An E-shaped magnet pulls the carrier of a vibratory feeder, and this is the piece it pulls. The magnet's pole face is 68 mm high and 18 thick: a 24 mm middle pole, two 11.5 mm windows and two 10.5 mm outer poles. The flux in the middle pole reaches 1.3 T at 50 Hz. The working gap is 1 mm.

The part is clamped between two aluminium webs, 44 mm apart and centred on the magnet, by two M5 screws that pass right across. They lie 9 mm from the pole face, 7.5 mm either side of the magnet's axis. To set the gap, it is slid along the axis between the webs before the screws are tightened. Near its upper end it has to pass between two rails 28 mm apart.

Design load is 250 N toward the magnet, 100 times a second. 400 a year.

Alternating flux would heat a solid block, so the armature is a stack of M400-50A laminations, welded and then ground.

Its face is 68 mm high to cover all three poles, and 24 mm wide, 3 mm more than the poles on each side. That still leaves 2 mm to each rail.

The body is 15 mm thick in the middle and tapers to 4 mm at the tips, where little flux is left to carry. Beside the outer poles about 12 x 24 mm of steel takes half the middle pole's flux, under 1 T.

Only the middle 30 mm of height reaches the webs. This hub is ground to 43.9 mm, so it slides between them with 0.1 mm of play and is gripped once the screws pull the webs in. Two 5.5 mm holes, 15 apart and 8 mm behind the face, take the screws. Two grooves, 4 wide and 1.5 deep, cross the face opposite the windows.

The part in CadQuery (millimetres):

```python
"""Armature. The origin is on the magnet's axis, midway between the two screws and 9 mm from the pole face.
x points away from the magnet, y across the webs, z along the height of the face."""

import cadquery as cq

CLEAR = {4: 4.5, 5: 5.5, 6: 6.6}
ARMATURE_FRONT = 8
ARMATURE_BACK = 7
ARMATURE_PITCH = 15
ARMATURE_H, ARMATURE_W, ARMATURE_HEEL, ARMATURE_TOE, ARMATURE_GROOVE = 68, 24, 40, 4, (4, 1.5)
ARMATURE_HUB, ARMATURE_SLIDE = 30, 0.1  # the shorter packets that reach the webs, ground to slide between them
CORE_LEG = 24
WINDOW_W = 11.5
WEB_SPAN = 44


def pair(pitch, middle=0):
    return middle - pitch / 2, middle + pitch / 2


half = [(ARMATURE_BACK, ARMATURE_HEEL / 2), (ARMATURE_TOE - ARMATURE_FRONT, ARMATURE_H / 2), (-ARMATURE_FRONT, ARMATURE_H / 2)]

hub = cq.Workplane("XY", origin=(-ARMATURE_FRONT, 0, 0)).box(
    ARMATURE_FRONT + ARMATURE_BACK, WEB_SPAN - ARMATURE_SLIDE, ARMATURE_HUB, centered=(False, True, True)
)

armature = (
    cq.Workplane("XZ")
    .polyline(half + [(x, -z) for x, z in reversed(half)])
    .close()
    .extrude(ARMATURE_W / 2, both=True)
    .pushPoints([(-ARMATURE_FRONT, z) for z in pair(CORE_LEG + WINDOW_W)])
    .rect(2 * ARMATURE_GROOVE[1], ARMATURE_GROOVE[0])
    .extrude(ARMATURE_W / 2, both=True, combine="cut")
    .union(hub)
    .copyWorkplane(cq.Workplane("XZ", origin=(0, -WEB_SPAN / 2, 0)))
    .pushPoints([(0, z) for z in pair(ARMATURE_PITCH)])
    .hole(CLEAR[5])
)

result = armature
```
